This piece closes the rear of a 145 mm underwater motor housing, carries the gear's output shaft and holds the containment can of a magnetic coupling; we need 100 a year, for fresh water at 8.6 MPa, which reaches only its outer edge. Measured forward from the can's mouth, the housing's mouth lies at 6 mm; each mouth has a seal bore from 2.6 to 17 mm deep and a thread from 17 to 31 mm (housing 133 mm and M130 × 1.5, can 102 mm and M100 × 1.5), while the shaft has a 6205 bearing from 9 to 24 mm, a 6005 from -29 to -17 mm, a 30 × 47 × 7 seal between them, a 98 mm gear carrier from 31 mm on, and screw heads near the housing wall from 37 mm. Water pushes it into the housing with 120 kN, its joints are drawn to 200 N m, and the grease behind it must be filled after it is in place. The drive inside runs at 300 V, so this piece must be earthed through the housing's thread, which is bare of anodising.

Two sealed joints and two bearings must share one axis, so I turn it from 6061-T6, cut both bearing seats and the housing's spigot in one chucking, and hard anodise it, all but the M130 thread. That is masked and stays bare, shut off from the water by its O-rings, to earth the piece to the housing. Bare aluminium seizes on bare aluminium, so the thread is greased before it is drawn up; its flanks press through the grease and still carry the earth. A spigot points each way from a 6 mm rim, each with its thread at the nose and two O-ring grooves behind, so no seal crosses a thread as the joint closes. The rim takes the end load: 120 kN over π × 133 × 6 mm is 48 MPa in shear.

The 47 mm bore runs straight through, for both the small bearing and the seal. The larger bearing sits against a step in a 52 mm bore with a circlip groove. A 116 mm recess in the front gives the carrier room.

Eight blind 16 mm holes from the rear lighten the piece and take the pin spanner. They stop 19 mm short of the recess, so the gear case stays closed. One has an M8 × 1 hole through its floor for the grease.

The part in CadQuery (millimetres):

```python
"""Bulkhead. Stations run forward from the can's mouth; the solid's z = 0 is its rear face, at station -30."""

import cadquery as cq

BODY_D = 145
SEAM = 0.3  # edge break where two outer pieces meet
CORD, GLAND_W, GLAND_DEPTH, SEAL_PLAY = 3, 4, 2.4, 0.1
SPIGOT_THREAD, SPIGOT_NECK, SPIGOT_L = 11, 14, 30  # from the spigot's nose
GLANDS = (16.5, 23)
HULL_JOINT = (133, 130)
CAN_JOINT = (102, 100)
X_TUBE = 6
PORT_THREAD = 8
X_CARRIER = 31
B6205 = (25, 52, 15, 9)
B6005 = (25, 47, 12, -29)
CLIP_52 = (52, 55, 2, 46, B6205[3] + B6205[2])
BULKHEAD_HOLES, BULKHEAD_HOLE_D, BULKHEAD_HOLE_R, X_FILLER = 8, 16, 36, 10


def outline(corners):
    """The half section of a round piece, as (radius, station) points.

    corners: (diameter, station) or (diameter, station, break), from the rear face along the outside and back through
    the bore; a break is a chamfer.
    """
    spots = [cq.Vector(c[0] / 2, c[1]) for c in corners]
    points = []
    for k, (here, corner) in enumerate(zip(spots, corners)):
        if len(corner) > 2:
            back = (spots[k - 1] - here).normalized()
            on = (spots[(k + 1) % len(spots)] - here).normalized()
            ends = [here + back * corner[2], here + on * corner[2]]
        else:
            ends = [here]
        points += [(round(p.x, 4), round(p.y, 4)) for p in ends]
    return points


def spigot(joint, shoulder, way):
    """Corners from nose to shoulder and grooves of a sealed spigot that points along way."""
    seal, d = joint
    x = lambda from_nose: shoulder + way * (SPIGOT_L - from_nose)
    corners = [(d, x(0), 1.2), (d, x(SPIGOT_NECK)), (seal - SEAL_PLAY, x(SPIGOT_NECK), 0.3), (seal - SEAL_PLAY, shoulder)]
    grooves = [(d - 2.4, x(SPIGOT_THREAD), x(SPIGOT_NECK)), *((seal - 2 * GLAND_DEPTH, x(g), x(g + GLAND_W)) for g in GLANDS)]
    return corners, grooves


def ring(inner_d, outer_d, start, end):
    return cq.Workplane("XY", origin=(0, 0, start)).circle(outer_d / 2).circle(inner_d / 2).extrude(end - start)


can_spigot, can_grooves = spigot(CAN_JOINT, 0, -1)
hull_spigot, hull_grooves = spigot(HULL_JOINT, X_TUBE, 1)
BULKHEAD = outline(  # only its rim lies outside
    [(B6005[1], -SPIGOT_L, 0.5), *can_spigot, (BODY_D, 0, SEAM), (BODY_D, X_TUBE, SEAM), *hull_spigot[::-1],
     (116, X_TUBE + SPIGOT_L, 0.5), (116, X_CARRIER - 2), (B6205[1], X_CARRIER - 2, 0.5), (B6205[1], B6205[3]), (B6005[1], B6205[3], 0.3)])

bulkhead = cq.Workplane("XZ").polyline(BULKHEAD).close().revolve(360, (0, 0, 0), (0, 1, 0))
for d, start, end in can_grooves + hull_grooves:
    bulkhead = bulkhead.cut(ring(d, d + 2 * CORD, start, end))

# The groove of a circlip, 0.15 wider than the clip
_, groove, thick, _, x_clip = CLIP_52
bulkhead = bulkhead.cut(ring(groove - 2 * CORD, groove, x_clip, x_clip + thick + 0.15))

rear = cq.Workplane("XY", origin=(0, 0, -SPIGOT_L))
bulkhead = (
    bulkhead.copyWorkplane(rear)
    .polarArray(BULKHEAD_HOLE_R, 0, 360, BULKHEAD_HOLES)  # lighten it and take the pin spanner
    .circle(BULKHEAD_HOLE_D / 2)
    .cutBlind(SPIGOT_L + X_FILLER)
    .copyWorkplane(rear)
    .pushPoints([(0, BULKHEAD_HOLE_R)])  # the gear case is filled and drained through the floor of one spanner hole
    .circle(PORT_THREAD / 2)
    .cutBlind(SPIGOT_L + X_CARRIER)
)

result = bulkhead.translate((0, 0, SPIGOT_L))
```
